Torque from a tapping chuck reaches an overload clutch through this ring. Measure forward from the chuck's nose.
- Chuck: two opposite slots, for lugs 10 mm wide, 4 mm high and 25.5 mm overall.
- Casing: a 31.5 mm seat for a permanent press fit, and a rear lip 2 mm thick with a 25.7 mm bore. The ring bears forward of the lip.
- Tap holder: 18.99 mm shank turning inside, with a 20.2 mm collar whose rear face is at 9.6 mm and pushes with up to 300 N.
- Nine drive balls, 4.763 mm, at 6 mm; their centres move from radius 9.96 to 11.28 mm. They go in from outside, before the casing.
- Nine pressure balls of the same size at the same angles, centres at radius 13.33 mm, moving from 9.4 to 10.3 mm. They go in from the front, after the casing.
- Worst torque: 20 N m, greased.

Each lug takes about 1,000 N at 20 N m, on a side face of 14 mm²: some 70 MPa. That is easy, but the balls need a hard surface, so the ring is 20MnCr5, turned from tube, milled, drilled, hardened and ground.

Radial holes of 4.85 mm guide the drive balls. At rest a ball's centre lies 0.43 mm outside the 19.05 mm bore, so its widest part bears on the hole's wall and not on the edge. The holes leave 1.7 mm between them at the bore.

Slots of the same width run from the front face into the holes and are open to the outside. This avoids thin outer walls, and the casing closes them.

The body is 31.55 mm across for 0.05 mm of interference, and 8.5 mm long. At full travel the pressure balls' centres are still 0.2 mm inside it. A 20.4 × 1 mm counterbore takes the collar with 0.1 mm of end play.

The model, in CadQuery:

```python
"""Drive ring. Z runs rearward from its front face, which lies 10.5 mm forward of the chuck's nose."""

import cadquery as cq

EDGE = 0.3
LIP_T = 2
SEAT_D = 31.5
LUG_D, LUG_W, LUG_H, LUG_CHAMFER = 25.5, 10, 4, 0.6
RING_BORE, RING_T, RING_TIGHT = 19.05, 8.5, 0.05
COUNTERBORE_D, COUNTERBORE_L = 20.4, 1
BALL_HOLE_D, RADIAL_HOLE_Z = 4.85, 4.5  # also the width of the pressure balls' slots, which the casing closes
BALLS = 9
RING_D, RING_H = SEAT_D + RING_TIGHT, RING_T + LIP_T + LUG_H
PRESSURE_BALL_R = (SEAT_D - BALL_HOLE_D) / 2

r, lug, bore, counterbore = (d / 2 for d in (RING_D, LUG_D, RING_BORE, COUNTERBORE_D))
ring = (
    cq.Workplane("XZ")
    .polyline([
        (counterbore, 0),
        (r - EDGE, 0), (r, EDGE),
        (r, RING_T - LUG_CHAMFER), (r - LUG_CHAMFER, RING_T),
        (lug, RING_T),
        (lug, RING_H - LUG_CHAMFER), (lug - LUG_CHAMFER, RING_H),
        (bore + LUG_CHAMFER, RING_H), (bore, RING_H - LUG_CHAMFER),
        (bore, COUNTERBORE_L), (counterbore, COUNTERBORE_L),
    ])
    .close()
    .revolve(360, (0, 0, 0), (0, 1, 0))
)

# two lugs are left standing
lug_plane = cq.Workplane("XY", origin=(0, 0, RING_H - LUG_H))
lug_gaps = lug_plane.circle(r).extrude(LUG_H).cut(lug_plane.rect(RING_D, LUG_W).extrude(LUG_H))
ring = ring.cut(lug_gaps)

radial_hole = cq.Workplane("XY").cylinder(r, BALL_HOLE_D / 2).rotate((0, 0, 0), (0, 1, 0), 90).val()
radial_holes = (
    cq.Workplane("XY", origin=(0, 0, RADIAL_HOLE_Z))
    .polarArray(r, 0, 360, BALLS)
    .eachpoint(lambda loc: radial_hole.moved(loc))
)
ring = ring.cut(radial_holes)

slots = (
    cq.Workplane("XY")
    .polarArray(r, 0, 360, BALLS)
    .slot2D(2 * (r - PRESSURE_BALL_R) + BALL_HOLE_D, BALL_HOLE_D)
    .extrude(RADIAL_HOLE_Z)
)
result = ring.cut(slots)
```
